To let users clean or change a gear, its retainer must come off with a small hand tool and go back on at a chosen place. The gear turns on a fixed steel pin of 2.5 mm. Measured from the gear's end face, the pin stands out by 5.5 mm, and a battery holder, which lifts out, begins at 8.5 mm. The retainer stands still on the pin, 0.2 mm from the gear when set. No other part lies within 11 mm of the axis, and the tool comes in from the side, square to the pin. Spur teeth give almost no thrust, so it only has to resist knocks and vibration. The need is 40,000 a year, for rooms that may be humid in summer.

A ring with one radial grub screw can be set anywhere along the pin, and its key comes in from the side, where there is room. To take the ring off, the user first lifts out the battery holder: it leaves only 3 mm beyond the pin's tip, and the ring needs 5 mm.

The ring is 5 mm long, so with the 0.2 mm gap it stays on the pin's free length. Its 2.6 mm bore slides easily over the pin. The outside is 7.5 mm, which leaves 2.45 mm of wall for the M2 thread: six turns at 0.4 mm pitch. A grub screw 2.5 mm long then ends flush and can't catch on anything.

I turn it from free-cutting steel, since it is a plain ring with a small cross-hole and thread. Turning, drilling and parting off take one holding; the cross-hole is then drilled and tapped in a jig. Steel holds an M2 thread through repeated tightening better than a plastic ring would. Both ends have 0.3 mm chamfers, and nickel plating protects the surface.

CAD program (build123d, mm):

```python
"""Set collar."""

from build123d import *

LEAD_IN = 0.3
COLLAR_D, COLLAR_L, COLLAR_BORE = 7.5, 5, 2.6
GRUB_D = 2

with BuildPart() as collar:
    Cylinder(COLLAR_D / 2, COLLAR_L, align=(Align.CENTER, Align.CENTER, Align.MIN), rotation=(0, 0, 180))
    chamfer(collar.edges().filter_by(GeomType.CIRCLE), LEAD_IN)
    Hole(COLLAR_BORE / 2)
    with BuildSketch(Plane.YZ):
        with Locations((0, COLLAR_L / 2)):
            Circle(GRUB_D / 2)
    extrude(amount=COLLAR_D, mode=Mode.SUBTRACT)

result = collar.part
```
